Between two belts in a robot's arm runs an upright idler shaft, and this bracket holds its bearings and lets the belt be tensioned by sliding 2.5 mm each way. It stands in a bay 57 mm long (the way it slides) and 91 wide, on a floor with four M4 threads at ±15 and ±37 mm from the middle. From that floor, the shaft's two 6000 bearings (10 x 26 x 8) lie at 4 to 12 and 23 to 31, over a wave washer 1.4 mm high. The belt wheel turns above: its underside is at 30, but has a central hollow 40 mm across up to 35.5. Belt pull puts about 430 N on the upper bearing, before pretension. The shaft must come out upward for service. 500 a year.

Two bearings that share a load want one straight bore, so the bracket is milled from a single 6061 block and anodised.

The 26 mm bore runs from the top down to 2.6 mm above the floor. There a shoulder with a 21 mm hole carries the wave washer, and clears the end of the shaft. A groove for a bore circlip at 31 keeps the bearings in, and with the wheel off and the circlip out the shaft lifts upward.

The boss is 36 mm across, so 5 mm of wall stands round the bearings. It rises to 34.5, into the wheel's hollow, with 1 mm free above and 2 mm all round. That keeps the upper bearing close under the belts.

The foot plate is 48 x 86 x 8 mm. Four slots give the 2.5 mm of travel each way, and the plate still clears the bay by 2 mm at either end.

CAD program (FreeCAD, mm):

```python
"""Idler bracket."""

import FreeCAD as App
import Part
from FreeCAD import Vector

CLEAR = {3: 3.4, 4: 4.5, 5: 5.5, 6: 6.6, 8: 9}  # ISO 273 medium
LEAD_IN = 0.5
FRAME_FLOOR = 8
SLOT_TRAVEL = 5
IDLER_PLATE, IDLER_SLOTS, IDLER_BOSS, IDLER_H, IDLER_CORNER = (48, 86, 8), (15, 37), 36, 34.5, 6
BALL_OD = 26
BALL_W = 8
BALL_SEAT = 2.6
BALL_SPACER = 11
BALL_SHOULDER = 21
WAVE_WASHER = (21.4, 25.6, 0.3, 1.4)  # preloads them: bore, rim, sheet, height as fitted
BORE_CLIP = (27.2, 1.2, 1.3)
BALL_Z = [FRAME_FLOOR + BALL_SEAT + WAVE_WASHER[3] + k * (BALL_W + BALL_SPACER) for k in (0, 1)]


def mouths(part, *bores):
    """The round edges of these diameters at these heights."""
    return [
        e
        for e in part.Edges
        if isinstance(e.Curve, Part.Circle)
        for d, z in bores
        if abs(e.Curve.Radius - d / 2) < 0.001 and abs(e.Curve.Center.z - z) < 0.001
    ]


def idler_slots():
    half, r = SLOT_TRAVEL / 2, CLEAR[4] / 2
    slots = []
    for x in (-IDLER_SLOTS[0], IDLER_SLOTS[0]):
        for y in (-IDLER_SLOTS[1], IDLER_SLOTS[1]):
            a, b = Vector(x - half, y - r, 0), Vector(x + half, y - r, 0)
            c, d = Vector(x + half, y + r, 0), Vector(x - half, y + r, 0)
            outline = Part.Wire([
                Part.LineSegment(a, b).toShape(),
                Part.Arc(b, Vector(x + half + r, y, 0), c).toShape(),
                Part.LineSegment(c, d).toShape(),
                Part.Arc(d, Vector(x - half - r, y, 0), a).toShape(),
            ])
            slots.append(Part.Face(outline))
    return slots


BORE_CLIP_Z = BALL_Z[1] + BALL_W - FRAME_FLOOR

length, width, thickness = IDLER_PLATE
plate = Part.makeBox(length, width, thickness, Vector(-length / 2, -width / 2, 0))
corners = [e for e in plate.Edges if abs(e.BoundBox.ZLength - thickness) < 0.001]
plate = plate.makeFillet(IDLER_CORNER, corners)
for slot in idler_slots():
    plate = plate.cut(slot.extrude(Vector(0, 0, thickness)))

bracket = plate.fuse(Part.makeCylinder(IDLER_BOSS / 2, IDLER_H)).removeSplitter()
bracket = bracket.cut(Part.makeCylinder(BALL_SHOULDER / 2, IDLER_H))
bracket = bracket.cut(Part.makeCylinder(BALL_OD / 2, IDLER_H - BALL_SEAT, Vector(0, 0, BALL_SEAT)))
bracket = bracket.cut(Part.makeCylinder(BORE_CLIP[0] / 2, BORE_CLIP[2], Vector(0, 0, BORE_CLIP_Z)))
bracket = bracket.removeSplitter()
bracket = bracket.makeChamfer(LEAD_IN, mouths(bracket, (BALL_OD, IDLER_H)))

result = bracket
Part.show(result)
```
